This is the fixed, toothed ring of the steering bearing on a vehicle's drive wheel. Datum: steering axis, with the turning plate's top at z = 0.

- Vehicle frame: lies on it at z = 26.5, twelve M8 on a 184 mm circle, first on +X.
- 36 balls of 10 mm on a 156 mm circle at z = 13.
- Seal lips at z = 5.5 and 20.5: 157.5 mm free, 0.4 mm squeeze per side.
- Pinions, module 2, z = 3.5 to 22.5: 20 teeth at 130 mm (drive), 18 at 128 mm.
- Connector strap: 192 × 28 × 3 mm, round ends, at 45°, below the frame; M3 screws at ±87, ±6 mm.
- Stop block: 72 × 14 mm, round ends, seated at z = 8.5, centred 92.5 mm out on −Y; M5 at ±15 mm.

It takes 9.8 kN down, 2.9 kN sideways 259 mm below the balls, and 320 N m. Greased, -10 to +55 °C. 1,200 a year.

The 130 mm centre distance and a 20-tooth module 2 pinion fix 110 teeth, 224 mm over the tips. At 320 N m the teeth carry 320 / 0.11 = 2.9 kN, about 170 MPa over the 19 mm face.

One steel has to serve both teeth and raceway, so I use 42CrMo4: turned, drilled, milled and hobbed, then induction-hardened and ground in the raceway only. The raceway is a gothic arch of 5.3 mm radius, so each ball can carry load up, down and sideways. The bore is 156.7 mm for the seal lips.

Above the teeth a 200 mm boss, 4 mm high, meets the frame and leaves the hob free to run out. The M8 threads are 12 mm deep. Their tap holes are drawn with flat ends, 3.5 mm above the stop's pocket, which lies under one of them; a 118° drill point goes 2 mm deeper and leaves 1.5 mm there. The strap's pocket is 3.3 mm deep, so the strap stays 0.3 mm below the frame. The stop's pocket takes its blow off the M5 screws.

The model, in FreeCAD:

```python
"""Outer ring."""

import FreeCAD as App
import Part
from FreeCAD import Vector
from math import acos, atan2, cos, degrees, hypot, pi, radians, sin, sqrt, tan

LEAD = 0.5  # lead-in chamfer
METRIC = {3: (0.5, 3.4, 5.5, 3), 4: (0.7, 4.5, 7, 4), 5: (0.8, 5.5, 8.5, 5), 6: (1, 6.6, 10, 6), 8: (1.25, 9, 13, 8), 12: (1.75, 13.5, 18, 12)}
SLEW_MODULE, SLEW_TEETH, SLEW_GAP, SLEW_FACE = 2, 110, 3.5, 19
BOSS_D, BOSS_H = 200, 4
SLEW_H = SLEW_GAP + SLEW_FACE
SLEW_TOP = SLEW_H + BOSS_H
RACE_D = 156
RACE_Z = 13
RACE_GAP = 0.7
BALL_D = 10
RACE_ARC, RACE_PLAY = 5.3, 0.02  # four-point raceway
MOUNT_PCD, MOUNT_HOLES, MOUNT_DEPTH = 184, 12, 12  # M8
PANEL_ANGLE = 45
PANEL_L = 192
PANEL_W = 28
PANEL_SINK = 3.3
PANEL_PLAY = 0.4
PANEL_SPAN, PANEL_PAIR, PANEL_THREAD = 174, 12, 6  # M3
STOP_R = 92.5
STOP_L = 72
STOP_W = 14
STOP_SINK = 5
STOP_PLAY = 0.2
STOP_SPAN, STOP_THREAD = 30, 9.5  # M5
BACKLASH = {SLEW_MODULE: 0.1}  # off each wheel

ORIGIN, Z_AXIS = Vector(0, 0, 0), Vector(0, 0, 1)


def polar(r, angle):
    return r * cos(radians(angle)), r * sin(radians(angle))


def around(d, count, first=0):
    return [polar(d / 2, first + k * 360 / count) for k in range(count)]


PANEL_HOLES = [(a * PANEL_SPAN / 2, b * PANEL_PAIR / 2) for a in (1, -1) for b in (1, -1)]
PANEL_SCREWS = [polar(hypot(x, y), degrees(atan2(y, x)) + PANEL_ANGLE) for x, y in PANEL_HOLES]
RING_STOP_SCREWS = [(way * STOP_SPAN / 2, -STOP_R) for way in (-1, 1)]


def tip_d(module, teeth):
    return module * (teeth + 2)


def chamfered(profile):
    """The corners (d, z) of a turned profile; a third number is a chamfer there."""
    points = []
    for k, (d, z, *size) in enumerate(profile):
        for other in (profile[k - 1], profile[(k + 1) % len(profile)]) if size else ():
            share = size[0] / hypot((other[0] - d) / 2, other[1] - z)
            points.append((d + (other[0] - d) * share, z + (other[1] - z) * share))
        if not size:
            points.append((d, z))
    return points


def section(profile):
    """The half section of a turned piece, to be revolved about Z."""
    points = [Vector(d / 2, 0, z) for d, z in chamfered(profile)]
    return Part.Face(Part.makePolygon(points + points[:1]))


def half_tooth(module, teeth, r, play):
    """Half the angle that a 20 degree involute tooth, thicker by play, takes up at a radius."""
    pitch = module * teeth / 2

    def involute(r):
        angle = acos(min(pitch * cos(radians(20)) / r, 1))
        return tan(angle) - angle

    return degrees((pi * module / 2 + play) / (2 * pitch) + involute(pitch) - involute(r))


def flanks(module, teeth, steps=4):
    """Each tooth of a spur wheel as two rows of points, the first tooth on +X."""
    pitch = module * teeth / 2
    root, tip = pitch - 1.25 * module, pitch + module
    radii = [root + (tip - root) * k / steps for k in range(steps + 1)]
    halves = [half_tooth(module, teeth, r, -BACKLASH[module]) for r in radii]
    rows = []
    for k in range(teeth):
        a = k * 360 / teeth
        up = [Vector(*polar(r, a - half), 0) for r, half in zip(radii, halves)]
        down = [Vector(*polar(r, a + half), 0) for r, half in zip(radii, halves)]
        rows.append((up, down[::-1]))
    return rows


def spline(points):
    curve = Part.BSplineCurve()
    curve.interpolate(points)
    return curve.toShape()


def land(a, b):
    """The arc about the origin from a to b."""
    return Part.Arc(a, (a + b).normalize() * a.Length, b).toShape()


def gear(module, teeth):
    """The outline of a spur wheel."""
    rows, edges = flanks(module, teeth), []
    for (up, down), (following, _) in zip(rows, rows[1:] + rows[:1]):
        edges += [spline(up), land(up[-1], down[0]), spline(down), land(down[-1], following[0])]
    return Part.Face(Part.Wire(edges))


def drilled(points, d, z0, z1):
    """A group of holes from z0 to z1."""
    return Part.makeCompound([Part.makeCylinder(d / 2, abs(z1 - z0), Vector(x, y, min(z0, z1))) for x, y in points])


def pilots(points, size, z, depth):
    """What the tap drill leaves under blind threads that end at z + depth."""
    pitch = METRIC[size][0]
    return drilled(points, size - pitch, z + depth, z + depth + (2 if depth > 0 else -2) * pitch)


def raceway():
    """The gothic arch of the outer ring, to be revolved."""
    shift = (RACE_ARC - BALL_D / 2 - RACE_PLAY) / sqrt(2)
    x = RACE_D / 2 - shift
    half = sqrt(RACE_ARC**2 - shift**2)
    inner, outer = Vector(x - half, 0, RACE_Z), Vector(x + half, 0, RACE_Z)
    low = Part.Arc(inner, Vector(x, 0, RACE_Z + shift - RACE_ARC), outer)
    high = Part.Arc(outer, Vector(x, 0, RACE_Z - shift + RACE_ARC), inner)
    return Part.Face(Part.Wire([low.toShape(), high.toShape()]))


def slot(length, width):
    """A slot outline along X, centred on the origin."""
    r = width / 2
    x = length / 2 - r
    return Part.Face(Part.Wire([
        Part.LineSegment(Vector(-x, -r, 0), Vector(x, -r, 0)).toShape(),
        Part.Arc(Vector(x, -r, 0), Vector(x + r, 0, 0), Vector(x, r, 0)).toShape(),
        Part.LineSegment(Vector(x, r, 0), Vector(-x, r, 0)).toShape(),
        Part.Arc(Vector(-x, r, 0), Vector(-x - r, 0, 0), Vector(-x, -r, 0)).toShape(),
    ]))


OUTER_RING = [(RACE_D + RACE_GAP, SLEW_GAP, 0.8), (tip_d(SLEW_MODULE, SLEW_TEETH), SLEW_GAP, LEAD), (tip_d(SLEW_MODULE, SLEW_TEETH), SLEW_H, LEAD),
              (BOSS_D, SLEW_H), (BOSS_D, SLEW_TOP, LEAD), (RACE_D + RACE_GAP, SLEW_TOP, 0.8)]
PANEL_Z, STOP_FLOOR = SLEW_TOP - PANEL_SINK, SLEW_GAP + STOP_SINK
SEAM = 13.5 * 360 / SLEW_TEETH  # seam of the turned faces: in a tooth gap and in the panel slot

ring = section(OUTER_RING).revolve(ORIGIN, Z_AXIS, 360)
ring = ring.cut(raceway().revolve(ORIGIN, Z_AXIS, 360))
ring = ring.rotated(ORIGIN, Z_AXIS, SEAM)

ring = ring.cut(drilled(around(MOUNT_PCD, MOUNT_HOLES), 8, SLEW_TOP, SLEW_TOP - MOUNT_DEPTH))
ring = ring.cut(pilots(around(MOUNT_PCD, MOUNT_HOLES), 8, SLEW_TOP, -MOUNT_DEPTH))

panel = slot(PANEL_L + PANEL_PLAY, PANEL_W + PANEL_PLAY).extrude(Vector(0, 0, PANEL_SINK))
ring = ring.cut(panel.rotated(ORIGIN, Z_AXIS, PANEL_ANGLE).translated(Vector(0, 0, PANEL_Z)))
ring = ring.cut(drilled(PANEL_SCREWS, 3, PANEL_Z, PANEL_Z - PANEL_THREAD))
ring = ring.cut(pilots(PANEL_SCREWS, 3, PANEL_Z, -PANEL_THREAD))

stop = slot(STOP_L + STOP_PLAY, STOP_W + STOP_PLAY).extrude(Vector(0, 0, STOP_SINK))
ring = ring.cut(stop.translated(Vector(0, -STOP_R, SLEW_GAP)))
ring = ring.cut(drilled(RING_STOP_SCREWS, 5, STOP_FLOOR, STOP_FLOOR + STOP_THREAD))
ring = ring.cut(pilots(RING_STOP_SCREWS, 5, STOP_FLOOR, STOP_THREAD))

ring = ring.common(gear(SLEW_MODULE, SLEW_TEETH).extrude(Vector(0, 0, SLEW_TOP + 1)))

result = ring
Part.show(result)
```
